- Outer half of a toy robot's armoured right upper arm, with half of its elbow. 100,000 a year.
- Datum: shoulder axis, arm hanging; depths from the seam with the inner half, in mm.
- Seam outline: a pod 12.4 wide that rises to 19.8 above the axis, on a ball of radius 16 (16.6 round its top), then a cuff 22 wide down to 17.6 below, then a tube about 19 wide that ends in a blunt point 36 below.
- Inner half: a 2.3 × 8 screw enters 6 behind and 9.5 above the axis, seated 2.6 from the seam. Round it, a socket 4.8 across and 1 deep takes a boss of this half.
- Elbow axis, 30 below: the forearm's tongue is 6 thick, centred on the seam, with a 5.2 hole. Beyond it the inner half has a 5.0 hole, 4.1 deep from the seam, and a second such screw seated at 5.4.
- A friction ring, 5 inside, cord 1.5, must be squeezed by a fifth against the tongue's outer face.
- Flats on the tongue, 4.5 from the elbow axis, stop here at straight, where the flat ends at a lever of 5.4, and at 90°; twist 0.45 N m.
- Drops from 0.9 m.

The elbow decides the inside. I mould a 5 mm pin on this half that passes through the tongue and 1.1 mm into the inner half. The elbow screw bites in the pin's core and draws it home, so the pin's length, and not the screw's tightness, sets the joint's friction.

Round the pin, a recess 8.8 mm across lies 4.2 mm from the seam. The tongue's face is at 3 mm, so the ring has 1.2 mm: a fifth less than its cord.

The fork's roof is flat, 4.55 mm above the elbow axis, and meets the tongue's flats. At 90° the lever is about 8 mm, and the twist gives some 55 N. At straight the flat ends 5.4 mm from the axis, and the twist gives 83 N. The inner half shares both.

ABS suits the drops and takes fine detail. Walls are 1.8 mm, but behind the ring a solid cheek would be 4.7 mm thick: it would sink outside, and cool some seven times as slowly. So a dish cores it from outside, down to 6 mm from the seam, and leaves 1.8 mm behind the ring. The dish is 8 mm high and narrows with the arm, from 10 mm wide to 6.4; a round one 8 mm across would leave lumps some 4 mm thick above its sides. Beside the dish the cheek is still up to 3.2 mm thick and cools some three times as slowly as the walls, so a slight sink may remain there. The pin's screw hole ends at 4 mm, 1.4 mm past the screw's point and 2 mm short of the dish. Outside, a louvred pod stands 19.6 mm from the seam, over a cap of 16.6 mm radius. All of it draws outward, so the mould needs no slide.

The part in CadQuery (millimetres):

```python
"""Right upper arm outer."""

import math
import cadquery as cq

WALL, DRAFT, BOSS_DRAFT = 1.8, 1, 0.6
SHUT_OFF = 3
PILOT_D, BOSS_D = 1.9, 4.6
SPIGOT = 1  # boss beyond the parting
LEAD_IN = 0.3
PLAY = 0.2  # running fit on the diameter
UPPER_ARM = 30
BULB_R, CAP_R = 16, 16.6
ARM_PROFILE = [(11.8, -10.8), (11, -13.4), (10.9, -17.6), (9.4, -17.8), (8.6, -38)]  # radius and z below the bulb
OUTER_CAP = [(0, -13, 6), (9.2, -9.6, 8), (15.6, 9.6), (15.6, 18)]
CAP_RIVETS, CUFF_WINDOWS, CUFF_WINDOW_Z = [(-3.2, -7.6), (3.2, -7.6)], [(-12, -8.8), (-6.6, -1.2), (1.2, 6.6), (8.8, 12)], (-16.2, -14)
POD, POD_OUT, POD_SLATS, POD_SLAT_PITCH = [(6.2, -1.2, 5), (6.2, 19.8, 5)], 19.6, 6, 2.7
ARM_END = [(-18, 25), (-18, -20), (-9.6, -26.5), (-4.4, -35, 4), (5, -36, 4), (9.6, -27), (18, -20), (18, 25)]
TONGUE_T, TONGUE_R, ELBOW_BOSS_D = 6, 4.5, 5
ELBOW_DISH = [(3.2, -33.6, 2), (5, -25.6, 1)]  # cores the elbow's cheek from outside; it narrows with the arm
SHOULDER_SCREW = (6, 9.5)
RING_GAP = 1.2  # the friction rings are squeezed by a fifth
RING_ID, RING_CORD = 5, 1.5  # O-rings at shoulders and elbows: about 28 N and 60 mN m each
SIDE = "YZ"
Z = cq.Vector(0, 0, 1)


def tan(degrees):
    return math.tan(math.radians(degrees))


def flipped(outline):
    return [(-a, *rest) for a, *rest in reversed(outline)]


def both(half):
    """A symmetric outline from its +a half."""
    return [*half, *flipped([p for p in half if p[0]])]


def rect(a0, a1, b0, b1, r=0):
    return [(a0, b0, r), (a1, b0, r), (a1, b1, r), (a0, b1, r)]


def corners(outline):
    """Each corner, anticlockwise, with its radius and the directions in and out."""
    if sum(p[0] * q[1] - p[1] * q[0] for p, q in zip(outline, [*outline[1:], outline[0]])) < 0:
        outline = outline[::-1]
    at = [cq.Vector(p[0], p[1], 0) for p in outline]
    return [(p, (*outline[k], 0)[2], (p - at[k - 1]).normalized(), (at[(k + 1) % len(at)] - p).normalized()) for k, p in enumerate(at)]


def inset(outline, by):
    out = []
    for p, r, a, b in corners(outline):
        p = p + Z.cross(a + b) * (by / (1 + a.dot(b)))
        out.append((p.x, p.y, r and max(r - math.copysign(1, a.cross(b).z) * by, 0.25)))
    return out


def figure(outline, height):
    """The outline as a wire at a height over the parting, its corners rounded as far as its sides leave room."""
    bends = corners(outline)
    cuts = [r * math.tan(a.getAngle(b) / 2) for _, r, a, b in bends]
    room = [0.98 * (bends[k][0] - bends[k - 1][0]).Length / max(cuts[k] + cuts[k - 1], 1e-9) for k in range(len(bends))]
    sketch = cq.Workplane(SIDE).workplane(offset=height)
    for k, (p, r, a, b) in enumerate(bends):
        half, fits = a.getAngle(b) / 2, min(1, room[k], room[(k + 1) % len(bends)])
        r, cut = r * fits, cuts[k] * fits
        start = p - a * cut
        sketch = sketch.lineTo(start.x, start.y) if k else sketch.moveTo(start.x, start.y)
        if r:
            middle, end = p + (b - a).normalized() * (r / math.cos(half) - r), p + b * cut
            sketch = sketch.threePointArc((middle.x, middle.y), (end.x, end.y))
    return sketch.close()


def stack(levels):
    """A ruled loft through (height, outline) over the parting."""
    return cq.Workplane(obj=cq.Solid.makeLoft([figure(outline, height).val() for height, outline in levels], True))


def pad(outline, top, base=0, taper=DRAFT, edge=0, wall=0):
    """A drafted pad from base to top, its edge chamfered. With wall: the room inside it, open at the base."""
    def level(h, more=0):
        return h, inset(outline, wall + (h - base) * tan(taper) + more)

    top, edge = top - wall, max(edge - 0.6 * wall, 0)
    return stack([level(base - bool(wall)), *([level(top - edge), level(top, edge)] if edge else [level(top)])])


def pocket(outline, floor, mouth, taper=DRAFT):
    """The steel that forms a drafted recess; the outline is its floor."""
    return pad(outline, mouth, floor, -taper)


def turned(profile, at):
    """A profile (radius, height) revolved about a normal of the parting."""
    return (
        cq.Workplane("XY", origin=(0, *at))
        .polyline([(height, radius) for radius, height in profile])
        .close()
        .revolve(360, (0, 0), (1, 0))
    )


def post(at, d, start, end, taper=0):
    """A round pin, d across at start, that narrows toward end by the taper."""
    return turned([(0, start), (d / 2, start), (d / 2 - abs(end - start) * tan(taper), end), (0, end)], at)


def peg(at, d, start, end, taper=DRAFT):
    """A pin that finds its hole: drafted, with a lead-in at its end."""
    r = d / 2 - abs(end - start) * tan(taper)
    return turned([(0, start), (d / 2, start), (r, end - math.copysign(LEAD_IN, end - start)), (r - LEAD_IN, end), (0, end)], at)


def pilot(at, mouth, floor):
    """The cored hole in which a screw cuts its thread."""
    return post(at, PILOT_D, mouth, floor, BOSS_DRAFT)


ELBOW = (0, -UPPER_ARM)


def arm_body(wall=0):
    """Bulb, cuff and tube as one revolved shape."""
    r = BULB_R - wall
    below = [(a - wall, z + wall / 2 * (k == 0)) for k, (a, z) in enumerate(ARM_PROFILE) if not (wall and k == 2)]
    profile = cq.Workplane("XZ").moveTo(0, r).threePointArc((r, 0), below[0])
    for a, z in below[1:]:
        profile = profile.lineTo(a, z)
    return profile.lineTo(0, below[-1][1]).close().revolve(360, (0, 0), (0, 1))


cheek = TONGUE_T / 2

outside = arm_body().intersect(pad(ARM_END, 22))
outside = outside.union(cq.Workplane(SIDE).sphere(CAP_R).intersect(pad(both(OUTER_CAP), 17)))
skin = cq.Workplane("XY").workplane(offset=-20).circle(ARM_PROFILE[2][0] - 0.6).extrude(10)
for span in CUFF_WINDOWS:
    outside = outside.cut(pocket(rect(*span, *CUFF_WINDOW_Z), 1.4, 13, 2).cut(skin))

outside = outside.union(pad(both(POD), POD_OUT, edge=0.4))
vent = inset(both(POD), 1.5)
outside = outside.cut(pocket(vent, POD_OUT - 1.2, POD_OUT + 1, 4))
slat_room = figure(inset(both(POD), 1), 10).extrude(10)
for k in range(POD_SLATS):
    z = (POD[0][1] + POD[1][1]) / 2 + (k - (POD_SLATS - 1) / 2) * POD_SLAT_PITCH
    outside = outside.union(pad(rect(-7, 7, z - 0.9, z + 0.9), POD_OUT - 0.2, POD_OUT - 1.4, 25).intersect(slat_room))

for at in CAP_RIVETS:
    outside = outside.cut(post(at, 1.6, 13.6, 17, -10))
outside = outside.cut(pocket(both(ELBOW_DISH), cheek + RING_GAP + WALL, 10))  # leaves one wall behind the friction ring
outside = outside.union(peg(SHOULDER_SCREW, BOSS_D, 0.5, -SPIGOT))
# the elbow's screw bites in this pin and draws its end against the inner half; the friction ring round it presses the tongue
outside = outside.union(peg(ELBOW, ELBOW_BOSS_D, 0.5, -cheek - 1.1))

inside = arm_body(WALL).intersect(pad(rect(-20, 20, ELBOW[1] + TONGUE_R + 1.6, 20), 20, -1))
roof = ELBOW[1] + TONGUE_R + 0.05
fork, deep = rect(-10, 10, -39, roof), cheek + PLAY
inside = (
    inside.union(stack([(-1, inset(fork, -(deep + 1) * tan(SHUT_OFF))), (deep, fork)]))
    .union(pad(both(POD), POD_OUT - 1, wall=WALL))
    .union(post(ELBOW, RING_ID + 2 * RING_CORD + 0.8, 0, cheek + RING_GAP))
    .cut(post(SHOULDER_SCREW, BOSS_D, -2, 40, -BOSS_DRAFT))
    .cut(post(ELBOW, ELBOW_BOSS_D + 0.1, 5, -5, BOSS_DRAFT))
    .union(pilot(SHOULDER_SCREW, -1.5, 8))
    .union(pilot(ELBOW, -cheek - 1.5, 4))
)

result = outside.cut(inside).mirror(SIDE)
```
